- Links a robot's hip servo, which turns it about z, to its ankle, which rolls about y.
- Datum: where the two axes cross.
- Hip horn, nylon: upper face at z = 27, hub 7 across rising through it, screw holes 1.3 at y = ±12.8.
- Ankle horn, nylon: front face at y = −21.3, shaft screw M2 on the axis, screw holes 1.3 at z = 8.7 and 12.8.
- Rear pivot: a 2.8 pin on the ankle axis, held by this part, runs in a bush whose end is at y = 20.7. The pin must go in from behind.
- The foot's plate lies 7.4 below the ankle axis, y −18.8 to 26.2, and rolls 90° either way about it.
- A servo plug 7.9 × 2.7 must pass out to the rear, above the ankle.
- Load: 25 N down; 0.18 N·m at each joint.
- 6,000 a year.

A U of 5052-H32, 1.21 thick, laser cut with two bends, reaches both ends of the ankle in one piece. It is 12.8 wide, 13.8 at the rear pivot, and 45 over the arms.

The web lies on the hip horn, and its 7.2 hole centres on the hub. Two screws at ±12.8 carry the load and the torque; 0.18 N·m puts only 7 N on each. Under 25 N the web bends with 12.5 N × 9.1 mm = 114 N·mm. Beside the hub hole 5.6 of width is left, which gives 83 MPa against a yield near 190.

The arms end in a radius about the ankle axis, 6.4 in front and 6.9 at the rear, so the foot's plate, which reaches under the rear arm only, clears it by 0.5 at every angle. The front arm has holes for the shaft screw and two horn screws. The rear arm has a 5.4 hole for a pressed-in clinch nut, so the pivot screw needs no loose nut. An M4 clinch nut asks for 6.9 from its centre to the sheet's edge, which sets the radius of the rear arm's end; half the arm's width, 6.4, would be 0.5 too little, and the edge might bulge as the nut is pressed in. Above it, a slot of 3.6 × 8.6 passes the servo plug.

The model, in CadQuery:

```python
"""Leg. The origin lies where hip and ankle axes cross."""

import cadquery as cq

SHEET, BEND_R = 1.21, 1.21  # aluminium 5052
BEND_OUT = BEND_R + SHEET
M2_CLEAR = 2.2
SERVO_W = 12
EAR_DROP = 3.8
SPLINE_TOP = 8.2
HORN_HUB_D = 7
HORN_HOLES = (8.7, 12.8)
HORN_CLEAR = 2
SERVO_AIR = 0.2  # under the ankle servo, so that its ears alone place it
ANKLE_Z = 2 * SHEET + SERVO_AIR + SERVO_W / 2
DECK_TOP = 47.6
HIP_CASE_Z = DECK_TOP - EAR_DROP
LEG_W, LEG_HALF = 12.8, 22.5
LEG_TOP = HIP_CASE_Z - SPLINE_TOP + SHEET
LEG_SLOT_W, LEG_SLOT_L, LEG_SLOT_Z, LEG_SLOT_R = 3.6, 8.6, 28, 1
HUB_CLEAR = HORN_HUB_D + 0.2  # the hub is the leg's pilot
CLINCH_HOLE, CLINCH_EDGE = 5.4, 6.9  # the nut needs CLINCH_EDGE from its centre to the sheet's edge
SIDES = (1, -1)

top = LEG_TOP - ANKLE_Z
knee, web = top - BEND_OUT, LEG_HALF - BEND_OUT
inside = LEG_HALF - SHEET

front = cq.Workplane("XZ", origin=(0, -LEG_HALF, 0))
rear = cq.Workplane("XZ", origin=(0, LEG_HALF, 0))

# The bent strip, seen from the side
leg = (
    cq.Workplane("YZ")
    .moveTo(-LEG_HALF, 0)
    .lineTo(-LEG_HALF, knee)
    .tangentArcPoint((-web, top), relative=False)
    .lineTo(web, top)
    .tangentArcPoint((LEG_HALF, knee), relative=False)
    .lineTo(LEG_HALF, 0)
    .lineTo(inside, 0)
    .lineTo(inside, knee)
    .tangentArcPoint((web, top - SHEET), relative=False)
    .lineTo(-web, top - SHEET)
    .tangentArcPoint((-inside, knee), relative=False)
    .lineTo(-inside, 0)
    .close()
    .extrude(LEG_W / 2, both=True)
    .union(front.circle(LEG_W / 2).extrude(-SHEET))
    .union(rear.circle(CLINCH_EDGE).extrude(SHEET))
)

leg = (
    leg.copyWorkplane(cq.Workplane("XY", origin=(0, 0, top)))
    .pushPoints([(0, 0)])
    .hole(HUB_CLEAR, SHEET)
    .pushPoints([(0, s * HORN_HOLES[-1]) for s in SIDES])
    .hole(HORN_CLEAR, SHEET)
)

# Front arm, screwed to the ankle horn
leg = (
    leg.copyWorkplane(front)
    .pushPoints([(0, 0)])
    .hole(M2_CLEAR, SHEET)
    .pushPoints([(0, z) for z in HORN_HOLES])
    .hole(HORN_CLEAR, SHEET)
)

# Rear arm, with the hole for the pivot's clinch nut and the slot that a servo plug passes
slot = cq.Sketch().rect(LEG_SLOT_W, LEG_SLOT_L).vertices().fillet(LEG_SLOT_R)
leg = (
    leg.copyWorkplane(rear)
    .circle(CLINCH_HOLE / 2)
    .cutBlind(SHEET)
    .copyWorkplane(cq.Workplane("XZ", origin=(0, LEG_HALF, LEG_SLOT_Z - ANKLE_Z)))
    .placeSketch(slot)
    .cutBlind(SHEET)
)

result = leg
```
